- Number needed: 80,000 a year.
- Purpose: lets bare fingers turn a steel M6 flange nut that clamps a plastic fork. The nut's flange takes the clamp force; this part must not touch the fork.
- Datum: the fork's face, on which the nut bears.
- Nut (DIN 6923): hexagon 9.78 to 10 mm across flats, top at 6 mm. Its flange is 14.2 mm across and 1.1 mm thick, then slopes in to meet the hexagon at 2 mm.
- The M6 screw reaches 10.8 mm when tight.
- Torque: 0.5 to 1.5 N m, either way.
- The nut must stay in the part when handled loose, whatever its size within tolerance.
- Room: 17 mm above the fork. Indoors.

Since the nut carries the clamp force, the knob needs only to grip a hexagon and fit the fingers. ABS, injection moulded in a straight pull, does both.

The grip is 20 mm across with six lobes. At 1.5 N m two fingers push with 1.5 / 0.020 = 75 N each, so the flutes are 1.2 mm deep to give them a hold.

The pocket is 10.2 mm across flats and slips over the largest nut; its flats pass the torque. Three crush ribs on a 9.6 mm circle hold any nut down to 9.78 mm. They start 4 mm above the fork, over the thinner collar, and grip the nut's top 2 mm.

The collar seats on the slope of the nut's flange, which keeps the knob 1.5 mm off the fork. Its top is 12 mm up, with a 6.6 mm hole for the screw's tip. The flutes lie over the pocket's flats and the lobes over its corners, so the grip's wall stays near 4 mm.

The part in FreeCAD (millimetres):

```python
"""Twist knob. A hexagon collar on z = 0 under a lobed grip."""

import math

import FreeCAD as App
import Part
from FreeCAD import Vector

DRAFT, RIB_DRAFT = 1, 0.5
NUT_AF = 10
NUT_FLANGE_D, NUT_FLANGE_T, NUT_CONE_H = 14.2, 1.1, 0.9
KNOB_D, KNOB_H, KNOB_EDGE_R, KNOB_HOLE_D = 20, 10.5, 0.8, 6.6
LOBES, FLUTE_R, FLUTE_DEPTH, LOBE_R = 6, 7, 1.2, 3
COLLAR_AF, COLLAR_H = 15, 2.5
KNOB_Z, KNOB_TOP = 1.5, 2  # its height over the fork, and the wall over the pocket
POCKET_AF, POCKET_CORNER_R = 10.2, 0.5
GRIP_RIBS, GRIP_AF, GRIP_RIB_R = 3, 9.6, 0.3  # crush ribs grip any nut from 9.78 to 10

Z_AXIS = Vector(0, 0, 1)


def polar(radius, angle):
    """The point on z = 0 at a radius and an angle in degrees."""
    angle = math.radians(angle)
    return Vector(radius * math.cos(angle), radius * math.sin(angle), 0)


def slant(centre, radius, angle, height, draft):
    """The line up a drafted side that faces the angle; the radius of a hollow side is negative."""
    normal = polar(1, angle)
    top_radius = radius - height * math.tan(math.radians(draft))
    return Part.makeLine(centre + normal * radius, centre + normal * top_radius + Z_AXIS * height)


def edges_at(shapes, z):
    """The level edges at a height."""
    return [e for s in shapes for e in s.Edges if abs(e.CenterOfMass.z - z) < 1e-6]


def capped(sides, height):
    """The solid within a ring of side faces, in order, that stand on z = 0."""
    caps = [Part.Face(Part.Wire(edges_at(sides, z))) for z in (0, height)]
    return Part.makeSolid(Part.makeShell(sides + caps))


def flange_cone():
    """The top of the nut's flange, on which the knob is seated."""
    return Part.makeCone(
        NUT_FLANGE_D / 2, NUT_AF / 2, NUT_CONE_H, Vector(0, 0, NUT_FLANGE_T)
    )


def nut_pocket():
    """A hexagon seated on the nut's flange; the crush ribs on every second flat begin above the thin collar."""
    height = KNOB_H - KNOB_TOP
    corner_x = (POCKET_AF / 2 - POCKET_CORNER_R) / math.cos(math.pi / 6)
    sides = []
    for angle in range(0, 360, 60):
        centre = polar(corner_x, angle)
        corner = slant(centre, POCKET_CORNER_R, angle - 30, height, RIB_DRAFT)
        sides.append(corner.revolve(centre, Z_AXIS, 60))
        flat = slant(centre, POCKET_CORNER_R, angle + 30, height, RIB_DRAFT)
        sides.append(flat.extrude(polar(corner_x, angle + 60) - centre))
    rib = Part.makeCylinder(
        GRIP_RIB_R, KNOB_H, Vector(GRIP_AF / 2 + GRIP_RIB_R, 0, COLLAR_H)
    )
    ribs = [
        rib.rotated(Vector(0, 0, 0), Z_AXIS, 30 + i * 360 / GRIP_RIBS)
        for i in range(GRIP_RIBS)
    ]
    cone = flange_cone().translated(Vector(0, 0, -KNOB_Z))
    return capped(sides, height).cut(ribs).fuse(cone)


# each lobe has a tip about the knob's axis, a round on either side and then a flute
grip_h = KNOB_H - COLLAR_H
half = 180 / LOBES
flute_x = KNOB_D / 2 - FLUTE_DEPTH + FLUTE_R
round_x = KNOB_D / 2 - LOBE_R
tip = half - math.degrees(
    math.acos(
        (round_x**2 + flute_x**2 - (FLUTE_R + LOBE_R) ** 2) / (2 * round_x * flute_x)
    )
)
to_flute = polar(flute_x, half) - polar(round_x, tip)
bend = math.degrees(math.atan2(to_flute.y, to_flute.x))

lobes = []
for i in range(LOBES):
    turn = i * 360 / LOBES
    for centre, radius, start, end in (
        (polar(round_x, turn - tip), LOBE_R, -bend, -tip),
        (Vector(0, 0, 0), KNOB_D / 2, -tip, tip),
        (polar(round_x, turn + tip), LOBE_R, tip, bend),
        (polar(flute_x, turn + half), -FLUTE_R, 2 * half - bend, bend),
    ):
        line = slant(centre, radius, turn + start, grip_h, DRAFT)
        lobes.append(line.revolve(centre, Z_AXIS, end - start))

grip = capped(lobes, grip_h)
grip = grip.makeFillet(KNOB_EDGE_R, edges_at([grip], grip_h))
grip = grip.translated(Vector(0, 0, COLLAR_H))

# the collar narrows downwards from the parting plane
top_r = COLLAR_AF / 2 / math.cos(math.pi / 6)
bottom_r = top_r - COLLAR_H * math.tan(math.radians(DRAFT)) / math.cos(math.pi / 6)
rise = Vector(0, 0, COLLAR_H)
flats = []
for angle in range(0, 360, 60):
    points = [
        polar(bottom_r, angle),
        polar(bottom_r, angle + 60),
        polar(top_r, angle + 60) + rise,
        polar(top_r, angle) + rise,
    ]
    flats.append(Part.Face(Part.makePolygon(points + points[:1])))
collar = capped(flats, COLLAR_H)

hole = Part.makeCylinder(KNOB_HOLE_D / 2, KNOB_H)

result = grip.fuse(collar).cut(nut_pocket()).cut(hole).removeSplitter()
Part.show(result)
```
